A moulded plastic fan wheel, 200 mm across and 70 mm deep, must sit true on its motor shaft and come off for service. It turns at 1,500 rpm with 0.1 N m, at most 0.15 N m. The shaft steps from 10 to 8 mm; from that shoulder the 8 mm seat runs 15.5 mm, and an M6 thread follows. A 2 mm wide key, 10 mm long, stands in the seat, with its top 4.8 mm from the axis. An M6 lock nut with a 12 mm washer clamps the joint. The fan wheel is moulded directly round the part wanted here, which must neither turn nor slide in the plastic. Plastic may not lie in the clamped path, since it would creep and let the nut go slack. 4,000 a year.

Plastic under a nut creeps, so the clamped piece is metal from end to end. I turn it from brass, which cuts fast, knurls cleanly and doesn't rust.

The hub is 16 mm long, half a millimetre more than the shaft's seat, so the washer meets the hub before the end of the seat. The bore is 8 mm, reamed in the same chucking as the outside so that the fan wheel runs true, with a small lead-in at the shoulder's end. Between that lead-in, 8.6 mm across, and its own 10 mm edge the shoulder bears on only 19 mm² of brass. The usual 9 N m for M6 would press on it with 9/(0.2 x 0.006) = 7,500 N, or about 390 MPa, and crush it. So the nut gets 2 N m beyond its own drag, which gives about 1,670 N, or 88 MPa.

The outside is 16 mm across and knurled against turning. A groove, 14 mm across and 2 mm wide, fills with plastic and stops the hub from sliding.

The keyway is 2 mm wide and broached through. Its floor lies 5 mm from the axis, which leaves 2 mm of brass under the groove. At 0.15 N m the key carries 0.15/0.004 = 38 N over its 10 mm, which is little for brass.

CAD program (OpenSCAD, mm):

```openscad
// Fan hub. Knurled and moulded into the impeller; the nut clamps it, metal on metal, against the shaft's shoulder. The knurl isn't drawn.

$fn = 96;

FAN_HUB = 16;
// brass hub: its groove, and the width and reach of its DIN 6885 keyway
FAN_HUB_D = 16;
FAN_HUB_GROOVE = [14, 6, 8];  // diameter, from, to
FAN_KEY = [2, 5];
FAN_SEAT = 8;
ease = 0.4;  // chamfer at both ends
lead = 0.5;  // 45 degree chamfer at the mouth of the bore
eps = 0.01;

module fan_hub_blank() {
    r = FAN_HUB_D / 2;
    groove = FAN_HUB_GROOVE[0] / 2;
    near = FAN_HUB_GROOVE[1];
    far = FAN_HUB_GROOVE[2];
    rotate_extrude()
        polygon([
            [0, 0], [r - ease, 0], [r, ease],
            [r, near], [groove, near], [groove, far], [r, far],
            [r, FAN_HUB - ease], [r - ease, FAN_HUB], [0, FAN_HUB]
        ]);
}

module bore() {
    translate([0, 0, -eps])
        cylinder(h = FAN_HUB + 2 * eps, d = FAN_SEAT);
    translate([0, 0, -eps])
        cylinder(h = lead + eps,
                 r1 = FAN_SEAT / 2 + 0.3 + eps,
                 r2 = FAN_SEAT / 2 + 0.3 - lead);
}

module keyway() {
    width = FAN_KEY[0];
    reach = FAN_KEY[1];
    translate([0, -width / 2, -eps])
        cube([reach, width, FAN_HUB + 2 * eps]);
}

difference() {
    fan_hub_blank();
    bore();
    keyway();
}
```
